A mower's cutter rides up and down on two rods, and this piece ties their tops together and carries the lifting motor; 20,000 a year. Positions count from the cutter's axis, heights from four plastic bosses at (±78, 50) and (±78, 94), drilled for 3.9 mm screws. The rods end at (±52, 50), height 68, with M5 threads. A lifting screw turns at (0, 70) in an 8 mm bush. The motor hangs at (0, 95) by a 7 mm pilot and two M3 screws at x ±8.5. The moving carrier reaches x ±62 and, at the top of its stroke, may push up round the rods with 200 N. A lid leaves 22 mm above the rods. The room is dry.

All the holes that must agree, for rods, screw and motor, lie in one plane. One flat crown pierced in a single die keeps the 25 mm gear spacing and the rods' pitch, so I stamp it from galvanised sheet, which needs no further protection in a dry room.

It is a hat of 1.9 mm steel, 64 mm wide. The legs stand 128.2 mm apart inside, 2 mm clear of the carrier on each side, and the feet turn outward to the bosses. Inside bends are 2 mm.

When the carrier pushes up, each side takes 100 N, 26 mm inside its foot screws. The crown's middle, weakened by the holes for screw and motor, then sees 2,600 / 29.4 = 88 MPa, which mild steel bears.

The foot holes are 4.8 mm for 3.9 mm screws. The bridge can then settle on the rods before it is tightened, so bending error doesn't force them out of line.

The part in FreeCAD (millimetres):

```python
"""Bridge. x and y count from the cutter's axis; the bosses' tops, from which the brief counts heights, lie at z = 114."""

import math
import FreeCAD as App
import Part
from FreeCAD import Vector

CLEAR_D = 4.4
ROD = (52, 50)
SLEEVE_Z = (154, 182)
LEAD_Y = 70
MODULE = 1
GEAR_TEETH = 33
PINION_TEETH = 17
PINION_Y = LEAD_Y + MODULE * (GEAR_TEETH + PINION_TEETH) / 2
BRIDGE_HALF, BRIDGE_Y, BRIDGE_T, BRIDGE_FOOT, BRIDGE_SCREWS, BRIDGE_R = 66, (40, 104), 1.9, (86, 114), [(78, 50), (78, 94)], 2
LIFT_SCREW_X = 8.5


def both(places):
    """Each place, and its mirror image on the left."""
    return [(side * x, *rest) for x, *rest in places for side in (-1, 1)]


def contour(corners, z=0):
    """A closed outline through corners (x, y, radius)."""
    bends = []
    for a, b, c in zip(corners[-1:] + corners[:-1], corners, corners[1:] + corners[:1]):
        corner, r = Vector(b[0], b[1], z), b[2]
        u = Vector(b[0] - a[0], b[1] - a[1], 0).normalize()
        v = Vector(c[0] - b[0], c[1] - b[1], 0).normalize()
        turn = u.getAngle(v)
        run = r * math.tan(turn / 2)
        middle = corner + (v - u).normalize() * (r * (1 / math.cos(turn / 2) - 1))
        bends.append((corner - u * run, middle, corner + v * run))
    edges = []
    for bend, following in zip(bends, bends[1:] + bends[:1]):
        if (bend[2] - bend[0]).Length > 1e-6:
            edges.append(Part.Arc(*bend).toShape())
        edges.append(Part.LineSegment(bend[2], following[0]).toShape())
    return Part.Wire(edges)


def folded(path, thickness, radii):
    """The section of a bent strip whose one face follows path; the metal lies on its left. radii: inside, at each bend."""
    ways = [(Vector(*b, 0) - Vector(*a, 0)).normalize() for a, b in zip(path, path[1:])]
    near, far = [], []
    for point, u, v, r in zip(path, ways[:1] + ways, ways + ways[-1:], (0, *radii, 0)):
        other = Vector(*point, 0) + Vector(-u.y - v.y, u.x + v.x, 0) * (thickness / (1 + u.dot(v)))
        left = u.cross(v).z > 0
        near.append((*point, r and r + thickness * left))
        far.append((other.x, other.y, r and r + thickness * (not left)))
    return near + far[::-1]


BRIDGE_Z = SLEEVE_Z[1]
BRIDGE_HOLES = [(x, y, 5.5) for x, y in both([ROD])] + [(0, LEAD_Y, 8), (0, PINION_Y, 7.2)] + [(x, PINION_Y, 3.4) for x, in both([(LIFT_SCREW_X,)])]
BRIDGE_PATH = [(-BRIDGE_FOOT[0], BRIDGE_FOOT[1]), (BRIDGE_T - BRIDGE_HALF, BRIDGE_FOOT[1]), (BRIDGE_T - BRIDGE_HALF, BRIDGE_Z)]

path = BRIDGE_PATH + [(-x, z) for x, z in BRIDGE_PATH[::-1]]

# The section is drawn in (x, z) and along -y, then stood up.
section = Part.Face(contour(folded(path, BRIDGE_T, [BRIDGE_R] * 4), -BRIDGE_Y[1]))
bridge = section.extrude(Vector(0, 0, BRIDGE_Y[1] - BRIDGE_Y[0]))
bridge.rotate(Vector(0, 0, 0), Vector(1, 0, 0), 90)

holes = [Part.makeCylinder(d / 2, 4, Vector(x, y, BRIDGE_Z - 1)) for x, y, d in BRIDGE_HOLES]
holes += [Part.makeCylinder((CLEAR_D + 0.4) / 2, 4, Vector(x, y, BRIDGE_FOOT[1] - 1)) for x, y in both(BRIDGE_SCREWS)]

result = bridge.cut(holes)
Part.show(result)
```
